This part carries a tiny servo's works between two covers, 16 × 8.2 mm. Its deck face is z = 0, origin at mid-length; the lower seam is z −6.1.

- Motor, 4.0 × 8, nose 2.1 × 0.6, at (−5.48, −1.66); can face at z −0.7.
- Potentiometer, 6.0 across, 5.6 over flats, 2.5 high, bush 1.8, at (3.9, 0); top at z −0.7.
- Steel pins: 1.0 at (−0.25, 0), foot at z −1.4; 0.6 at (−4.27, 1.19), foot at z −2.3. Their gears rest at z 0.1; the first has a 6.66 wheel up to z 0.8.
- A gear round the potentiometer's shaft rests at z 1.0 and passes on any push on the horn.
- Screws, 1.0, at (7, ±3.1) only; the covers' other end must hold too.
- Ribbon lead, 2.4 × 0.8, leaves at +x, top at z −7.8; clamp it.
- Circuit board, 0.8 thick, lies loose in the bottom cover, top at z −8.6; keep it down.

Gear centres: within 0.02. Tooth forces reach 12.5 N. 300,000 a year, indoors.

Every gear centre depends on this piece, so motor, potentiometer and pins all locate in one 0.7 mm deck. It is moulded in PA6, with the pockets and through holes on one core from below.

The noses centre motor and potentiometer with 0.02 mm of play. Their bodies have 0.04 for glue, and flats key the potentiometer. The motor's pocket leaves only 0.34 mm of side wall at its mouth. The pins are pressed by 0.02 into blind bosses, held over about 1.25 and 2.2 mm.

Thrust pads 0.1 high carry the pin gears. A crescent 1.0 high carries the third gear, cut away where the 6.66 wheel turns.

The motor blocks one screw's place at −x, so ribbed 0.8 mm pegs, two up and two down, press into the covers there. A lip locates the top cover at the other end. At +x a tongue with a 0.2 mm ridge bites on the lead.

CAD program (CadQuery, mm):

```python
"""Middle case."""

import math
import cadquery as cq

case_l, case_w, corner_r = 16, 8.2, 0.6
seam_break = 0.06
wall, draft_angle = 0.6, 0.5
bottom_h, middle_h = 3.9, 6.1
deck_z = bottom_h + middle_h
inner_l, inner_w = case_l - 2 * wall, case_w - 2 * wall
lead_in = 0.15
gap, lip_play = 0.1, 0.05  # between pieces that stand still, and on each side of a locating lip
knurl_pitch = 0.3
knurl_depth = 0.08
stack_centres = 4.15
mesh_centres = [3.1, 4.19]


def step(start, length, angle):
    return (start[0] + length * math.cos(math.radians(angle)), start[1] + length * math.sin(math.radians(angle)))


first_pin_angle, motor_angle = 163.5, 247
output_at = (case_l / 2 - case_w / 2, 0)
centre_at = step(output_at, stack_centres, 180)
first_at = step(centre_at, mesh_centres[1], first_pin_angle)
motor_at = step(first_at, mesh_centres[0], motor_angle)
pad_h, first_pad_d, centre_pad_d = 0.1, 1.6, 1.8  # thrust pads
wheel_gap = 0.2  # between wheels that overlap, more than their end float
gate_r = 1.4
gate_well_d = 0.9
gear1_wheel = 0.7
gear2_wheel = 0.7
gear1_pinion = gear2_wheel + wheel_gap
gear1_top = pad_h + gear1_pinion + gear1_wheel
gear3_z = pad_h + gear2_wheel + wheel_gap
screw_x = 7
screw_y = 3.1
screw_hole_d = 1.1
column_r = 1
screws_at = [(screw_x, side * screw_y) for side in (-1, 1)]
peg_x = -7.1
peg_d = 0.8
peg_h = 0.9
pegs_at = [(peg_x, side * screw_y) for side in (-1, 1)]
centre_pin_d, centre_pin_l, centre_pin_top = 1, 8, 6.6
first_pin_d, first_pin_l = 0.6, 4
pin_press, pin_end_room = 0.02, 0.25  # each pin is pressed to its height; deck and cover keep it captive if the fit slackens
pin_holes = [(centre_at, centre_pin_d, centre_pin_l - centre_pin_top + pin_end_room),  # place, pin, depth under the deck's face
             (first_at, first_pin_d, first_pin_l - gear1_top + pin_end_room)]
deck_t = 0.7
lip_h, lip_t, lip_x = 0.5, 0.6, 2.5
seat_d, seat_bore, gear2_room_d = 3.4, 2.2, 7  # crescent that carries gear 3
pot_tie_l = 4.4
rib_xs, rib_w = (-3.3, 5.7), 0.8  # ribs that locate the bottom cover and keep the board down
glue_gap, pilot_play = 0.04, 0.02  # motor and potentiometer are centred by their noses in the deck, and glued by their bodies
low_pegs_at = [(peg_x, y) for y in (0.8, screw_y)]
low_peg_h = 1.6
channel_out, channel_w, channel_r, tongue_w, cap_h = 0.7, 4, 0.25, 2.6, 0.4
bead_out, bead_h, cheek_foot_r = 0.25, 0.5, 0.2
lead_squeeze = 0.2  # a quarter of the ribbon's thickness
motor_d = 4
nose_d = 2.1
pot_d, pot_flats, pot_h, pot_bush_d = 6, 5.6, 2.5, 1.8
board_t = 0.8
board_top = wall + board_t
core_d = 0.8
tongue_z = board_top + core_d


def level(z):
    return cq.Workplane("XY", origin=(0, 0, z))


def bore(d, depth, mouth=lead_in):
    """A hole that runs up from z = 0, with a lead-in at its mouth."""
    return (
        cq.Workplane("XZ")
        .polyline([(0, 0), (d / 2 + mouth, 0), (d / 2, mouth), (d / 2, depth), (0, depth)])
        .close()
        .revolve(360, (0, 0, 0), (0, 1, 0))
    )


def corner_columns(places, radius, z=0):
    """Plan of columns that fill corners of the case, round toward its middle."""
    return (
        level(z)
        .pushPoints([(x + math.copysign(2, x), y + math.copysign(2, y)) for x, y in places])
        .rect(4, 4)
        .offset2D(radius)
    )


def knurl(d, length):
    """A straight knurl that stands on z = 0, d over its ribs, and tapers at its end."""
    ribs = round(math.pi * d / knurl_pitch)
    taper = (
        cq.Workplane("XZ")
        .polyline([(d / 2 - lead_in, length), (d / 2 + lead_in, length - 2 * lead_in), (d / 2 + lead_in, length)])
        .close()
        .revolve(360, (0, 0, 0), (0, 1, 0))
    )
    return (
        cq.Workplane("XY")
        .polyline([step((0, 0), d / 2 - k % 2 * knurl_depth, 180 * k / ribs) for k in range(2 * ribs)])
        .close()
        .extrude(length)
        .cut(taper)
    )


def gear_room(inset):
    """The top cover's inside at the cable end, drawn in by an inset, as high as the lip."""
    return (
        cq.Workplane("XY")
        .rect(inner_l - 2 * inset, inner_w - 2 * inset)
        .extrude(lip_h)
        .cut(corner_columns(screws_at, column_r + inset).extrude(lip_h))
    )


pot_floor, foot_z = -deck_t - pot_h, board_top + 2 * gap
peg, low_peg = knurl(peg_d, peg_h), knurl(peg_d, low_peg_h).rotate((0, 0, 0), (1, 0, 0), 180)

# what stands in the room is widest at the deck; it is drawn there upside down, then mirrored
room_h = middle_h - deck_t
lean = room_h * math.tan(math.radians(draft_angle))
boss_r = peg_d / 2 + gap / 2 + lean
posts = [
    corner_columns(screws_at, column_r + lean, deck_t),
    corner_columns([motor_at], motor_d / 2 + wall + lean, deck_t),  # sleeve round the motor
    level(deck_t)
    .pushPoints([(x, side * (inner_w + wall) / 2) for x in rib_xs for side in (-1, 1)])
    .rect(rib_w + 2 * lean, 3 * wall + 2 * lean),
    # what stands round the lower pegs, each tied to the end wall
    level(deck_t).pushPoints([(peg_x - 2, low_pegs_at[0][1])]).slot2D(4 + 2 * boss_r, 2 * boss_r),
    corner_columns(low_pegs_at[-1:], boss_r, deck_t),
]
hollow = level(-middle_h).rect(inner_l, inner_w).extrude(room_h, taper=draft_angle)
for post in posts:
    hollow = hollow.cut(post.extrude(room_h, taper=draft_angle).mirror("XY"))

# wall round the potentiometer, tied to the case
hollow = hollow.cut(level(pot_floor).center(*output_at).circle(pot_d / 2 + wall).extrude(pot_h))
hollow = hollow.cut(
    level(pot_floor)
    .box(case_l, case_w, pot_h, centered=(False, True, False))
    .translate((output_at[0] - pot_tie_l / 2, 0, 0))
)
for at, d, depth in pin_holes:
    hollow = hollow.cut(cq.Workplane("XY").center(*at).circle(d / 2 + wall).extrude(-(depth + wall)))

# the ribs run on into the bottom cover, and end short of its screw columns
feet = (
    level(-middle_h)
    .pushPoints([(x, side * (inner_w - wall) / 2) for x in rib_xs for side in (-1, 1)])
    .rect(rib_w, wall)
    .extrude(foot_z - bottom_h)
    .intersect(
        cq.Workplane("XY")
        .box(case_l, inner_w - 2 * lip_play, 2 * deck_z)
        .translate((screw_x - column_r - gap - case_l / 2, 0, 0))
    )
    .faces("<Z")
    .edges()
    .chamfer(lead_in)
)

cap = (
    cq.Workplane("YZ", origin=(case_l / 2 - wall / 2, 0, -middle_h + cap_h / 2))
    .rect(channel_w, cap_h)
    .extrude(channel_out + wall / 2)
    .edges("|X and >Z")
    .fillet(cap_h - 0.05)
    .intersect(
        level(-middle_h)
        .rect(case_l + 2 * channel_out - 2 * channel_r, channel_w - 2 * channel_r)
        .offset2D(channel_r)
        .extrude(cap_h)
    )
)

case = (
    level(-middle_h)
    .rect(case_l - 2 * corner_r, case_w - 2 * corner_r)
    .offset2D(corner_r)
    .extrude(middle_h, taper=draft_angle)
    .faces(">Z")
    .edges()
    .chamfer(seam_break)
    .cut(hollow)
    .union(feet)
    .union(cap)
)

# tongue
tongue_h = bottom_h - tongue_z
case = case.union(
    cq.Workplane("XY")
    .box(wall + channel_out, tongue_w, tongue_h, centered=(False, True, False))
    .translate((inner_l / 2, 0, -middle_h - tongue_h))
)

# ridge that grips the lead
ridge_in = lead_squeeze / math.tan(math.radians(60))
case = case.union(
    cq.Workplane("XZ", origin=((case_l - wall) / 2, 0, tongue_z - deck_z))
    .polyline([
        (-wall / 2, 0),
        (wall / 2, 0),
        (wall / 2 - ridge_in, -lead_squeeze),
        (-wall / 2 + ridge_in, -lead_squeeze),
    ])
    .close()
    .extrude(tongue_w / 2, both=True)
)

# bead across the tongue's end, over the lead
case = case.union(
    cq.Workplane("XZ", origin=(case_l / 2 + channel_out, 0, tongue_z - deck_z))
    .rect(bead_out, bead_h, centered=False)
    .extrude(tongue_w / 2, both=True)
    .edges(">X and >Z")
    .fillet(cheek_foot_r)
)

# lip that locates the top cover; it runs round the screw columns
case = case.union(
    gear_room(lip_play)
    .cut(gear_room(lip_play + lip_t))
    .intersect(
        cq.Workplane("XY").box(case_l, case_w, lip_h, centered=(False, True, False)).translate((lip_x, 0, 0))
    )
    .faces(">Z")
    .edges()
    .chamfer(lead_in)
)

for x, y in pegs_at:  # pegs that hold the top cover's motor end
    case = case.union(peg.translate((x, y, 0)))
for x, y in low_pegs_at:
    case = case.union(low_peg.translate((x, y, -middle_h)))

case = case.union(
    cq.Workplane("XY")
    .center(*output_at)
    .circle(seat_d / 2)
    .circle(seat_bore / 2)
    .extrude(gear3_z)
    .cut(cq.Workplane("XY").center(*centre_at).circle(gear2_room_d / 2).extrude(gear3_z))
)

# relief for the gate scar of gear 2
case = case.cut(
    cq.Workplane("XY")
    .center(*centre_at)
    .circle(gate_r + gate_well_d / 2)
    .circle(centre_pad_d / 2)
    .extrude(pad_h - wheel_gap)
)
for at, d in ((centre_at, centre_pad_d), (first_at, first_pad_d)):
    case = case.union(cq.Workplane("XY").center(*at).circle(d / 2).extrude(pad_h))
for at, d, depth in pin_holes:
    case = (
        case.copyWorkplane(level(pad_h))
        .pushPoints([at])
        .cskHole(d - pin_press, d + lead_in, 60, depth=pad_h + depth)
    )

# the flats key the potentiometer
case = case.cut(
    level(pot_floor)
    .center(*output_at)
    .circle((pot_d + glue_gap) / 2)
    .extrude(pot_h)
    .intersect(level(pot_floor).center(*output_at).rect(2 * pot_d, pot_flats + glue_gap).extrude(pot_h))
)
case = case.cut(bore(motor_d + glue_gap, middle_h - deck_t, lead_in / 2).translate((*motor_at, -middle_h)))
for at, d in ((motor_at, nose_d), (output_at, pot_bush_d)):
    case = case.cut(bore(d + pilot_play, deck_t).translate((*at, -deck_t)))
case = case.cut(cq.Workplane("XY").pushPoints(screws_at).circle(screw_hole_d / 2).extrude(-middle_h))

result = case
```
